A lander's navigation camera and laser rangefinder look at the ground through this part. It closes the sloping front of a small pod.

Interfaces, from the middle of the slope:
- Two side plates, 10 mm thick, stand 95 to the left and right. Their sloping edges are 196 long, with M5 threads 70 above and below the middle.
- Each instrument has a barrel 50 across and 40 long in front of a round flange, 84 across. The flange lies against the back of this part and has three 5.5 mm holes on a 70 circle.
- Both look square to the slope. Their cables leave at the back, between the side plates.
- Camera 450 g, rangefinder 500 g; 6 g at launch.
- Two a year.

Nothing here needs more than a flat plate, so it is cut by laser from 5052 sheet, and the threads are tapped afterwards in a jig.

The instruments weigh under 1 kg and press with only about 56 N at launch. The threads set the thickness: 6 mm gives an M5 screw about one diameter of hold, so no nuts are needed in front of the lenses.

The plate is 210 × 196 mm and covers the side plates' edges. Four 5.5 mm holes lie over their threads.

Each barrel passes through a 52 mm hole. I set the two on a diagonal, 44 mm out from the middle each way. Their centres are then 124 mm apart, which leaves 40 mm between the flanges for a hand and the cables. Side by side they would nearly touch. Each flange clears the nearer side plate by 4 mm.

The model, in CadQuery:

```python
"""Pod face."""

import cadquery as cq
from math import cos, radians, sin

POD_HALF = 95
POD_H = 170
POD_DIP = 30
POD_CHEEK = 10
POD_FACE_T = 6


def polar(radius, bearing):
    return radius * cos(radians(bearing)), radius * sin(radians(bearing))


SIDES = (1, -1)
INSTRUMENT_HOLE = 52
INSTRUMENT_FEET = [polar(35, b) for b in (0, 120, 240)]

POD_FACE_L = POD_H / cos(radians(POD_DIP))
POD_FACE_SCREWS = [(side * POD_HALF, v) for side in SIDES for v in (-70, 70)]
POD_INSTRUMENTS = [(side * 44, side * 44) for side in SIDES]
POD_FACE_THREADS = [(x + u, y + v) for x, y in POD_INSTRUMENTS for u, v in INSTRUMENT_FEET]


def make_pod_face():
    return (
        cq.Workplane("XY")
        .box(2 * POD_HALF + 2 * POD_CHEEK, POD_FACE_L, POD_FACE_T, centered=(True, True, False))
        .edges("|Z")
        .fillet(6)
        .faces(">Z")
        .workplane(origin=(0, 0, POD_FACE_T))
        .pushPoints(POD_FACE_SCREWS)
        .hole(5.5)
        .pushPoints(POD_INSTRUMENTS)
        .hole(INSTRUMENT_HOLE)
        .pushPoints(POD_FACE_THREADS)
        .hole(5)
    )


result = make_pod_face()
```
